This key holds a toy robot's head to its neck and must go in and out by hand many times; in the kit's rover form it is the backrest of a seat and stands in a slot of 18.25 × 3.25 mm. Counted forward from the back of the neck, it passes a 5 mm board with an opening 19.5 mm wide and then the head, also 5 mm thick, with a mouth 18.1 mm wide, both 3.6 mm high, and it has to catch on the head's face. Only the head's weight and a child's tugging load it, and each of the 20,000 kits a year holds one.

A catch that works by hand needs spring, and here the board itself can give it. The key is laser-cut from 3 mm MDF with an 18 mm tab. Barbs catch 10.1 mm forward, just past the head's face, and 2 mm of tab stands out of the mouth to be pinched.

Two slits 1.5 mm wide free a prong 3.25 mm wide on each side, which must bend 0.5 mm to pass the mouth. If the slits ended where the tab meets the back, the strain would be 1.5 × 3.25 × 0.5 / 10.1² = 2.4 %, and MDF would break. They run on 12 mm into the back, whose sides then flex too, and this roughly halves the strain. That is still near the limit, so the snap must be tested on samples.

The back is 35 mm wide at its foot. It stops against the neck and has the shape of a backrest.

CAD program (CadQuery, mm):

```python
"""Head key. The back of the rover's seat. Its slit tab snaps through neck and mouth from behind, and is pinched to come out.

y = 0 is the back of the neck, and forward is -y.
"""

import cadquery as cq

THIN = 3
THICK = 5
SNUG = 0.1                      # play of the tab in the mouth, and of the barbs past the head's face
SHANK, CATCH, KEY_LIP = 18, 0.5, 2      # tab of the head key, its barbs, and what stands out of the mouth
SEAT_BACK = [(17.5, 0, 0.5), (17.5, 4.5, 3), (13.5, 4.5, 0.5), (11, 16, 3), (0, 17.5, 20)]
KEY_SLIT_X, KEY_SLIT_W, KEY_SLIT_END = 5, 1.5, 12


def plate(*corners):
    """A thin plate through these corners, rounded where a corner has a radius."""
    body = cq.Workplane("XY").polyline([c[:2] for c in corners]).close().extrude(THIN)
    for x, y, radius in (c for c in corners if len(c) == 3):
        body = body.edges(cq.selectors.NearestToPointSelector((x, y, THIN / 2))).fillet(radius)
    return body


def on_side(side, corners):
    return [(side * c[0], *c[1:]) for c in corners]


def both_sides(*half):
    """A plate that is symmetric about the y axis, from the corners of its right half."""
    return plate(*half, *on_side(-1, [c for c in reversed(half) if c[0]]))


side, barb, face = SHANK / 2, (SHANK + SNUG) / 2 + CATCH, -2 * THICK - SNUG

slits = (
    cq.Workplane("XY")
    .pushPoints([(x, KEY_SLIT_END - 3 * KEY_SLIT_END / 2) for x in (-KEY_SLIT_X, KEY_SLIT_X)])
    .rect(KEY_SLIT_W, 3 * KEY_SLIT_END)
    .extrude(THIN)
    .edges("|Z")
    .fillet(0.7)
)

key = both_sides(
    (side - 0.3, face - KEY_LIP, 0.3), (barb, face - 0.5), (barb, face), (side, face), (side, 0), *SEAT_BACK
).cut(slits)

result = key
```
